A GNSS receiver with a compass stands on a thin mast above a quadcopter's deck, and this part holds the mast upright. The mast is a 10 x 8 mm tube that rests on the deck and has a 2 mm hole in its rear wall, 7 mm up; around its axis the deck has 3.4 mm holes 14.5 mm ahead, behind and to each side, on a tongue 42 mm wide. In a hard landing the 70 g on top push sideways with 7 N, 130 mm above the deck, and the rotors shake the deck at 58 Hz in hover, which the mast must not amplify. We build 60 a year.

Strength is no issue, as 7 N at 130 mm is only 0.9 N m. What counts is a base that doesn't rock. So the part is one solid piece of 6061-T6, turned from bar, with a 4 mm flange and a 20 mm high socket.

The 10.2 mm bore goes right through, so the mast stands on the deck itself and is bonded over nearly 20 mm. The socket is 17 mm across at the bottom, where bending is greatest, and tapers to 13 mm.

After turning, the flange is milled to a 30 mm square with one corner ahead. Each corner holds a screw, and the metal between them, which carries nothing, is gone. A 2 mm hole to the rear, 7 mm up, takes a pin that sets the mast's direction; it passes above the flange, through 3.4 mm of wall.

The model, in build123d:

```python
"""Mast foot."""

import math
from build123d import *

UP = (Align.CENTER, Align.CENTER, Align.MIN)
CLEAR = {2.5: 2.9, 3: 3.4, 4: 4.5, 5: 5.5}  # clearance holes
LEAD_IN = 0.4
CLOCK_D = 2
MAST_SEAT = 10.2
FOOT_D, FOOT_W, FOOT_T, FOOT_H, FOOT_CONE_D, NECK_D, FOOT_SCREW_R = 39, 30, 4, 20, 17, 13, 14.5  # a square flange with one corner ahead
MAST_PIN_AT = 7


def circle_of(radius, count, start=0):
    return [(radius * math.cos(a), radius * math.sin(a)) for a in (math.radians(start + 360 * k / count) for k in range(count))]


FOOT_SCREWS = circle_of(FOOT_SCREW_R, 4)


def turned(profile):
    """A half section (radius, height), to be revolved about Z."""
    with BuildSketch(Plane.XZ) as section:
        with BuildLine():
            Polyline(*profile, close=True)
        make_face()
    return section.sketch


def rear_pin_holes(*heights):
    """Holes for spring pins, from the Z axis to the rear."""
    with BuildPart() as holes:
        with Locations(*(Plane((0, 0, z), z_dir=(0, 1, 0)).location for z in heights)):
            Cylinder(CLOCK_D / 2, FOOT_D / 2, align=UP)
    return holes.part


def mast_socket(height, depth):
    """From the mouth of a socket for the mast down to its end."""
    return [(MAST_SEAT / 2 + LEAD_IN, height), (MAST_SEAT / 2, height - LEAD_IN), (MAST_SEAT / 2, height - depth)]


FOOT_PROFILE = [(FOOT_D / 2, 0), (FOOT_D / 2, FOOT_T), (FOOT_CONE_D / 2, FOOT_T), (FOOT_CONE_D / 2, FOOT_H / 2), (NECK_D / 2, FOOT_H - 4), (NECK_D / 2, FOOT_H)]

section = turned([*FOOT_PROFILE, *mast_socket(FOOT_H, FOOT_H)])  # the mast goes through and stands on the deck
pin = rear_pin_holes(MAST_PIN_AT)
with BuildPart() as foot:
    revolve(section, Axis.Z)
    Box(FOOT_W, FOOT_W, FOOT_H, rotation=(0, 0, 45), align=UP, mode=Mode.INTERSECT)
    add(pin, mode=Mode.SUBTRACT)
    with Locations(*FOOT_SCREWS):
        Hole(CLEAR[3] / 2)

result = foot.part
```
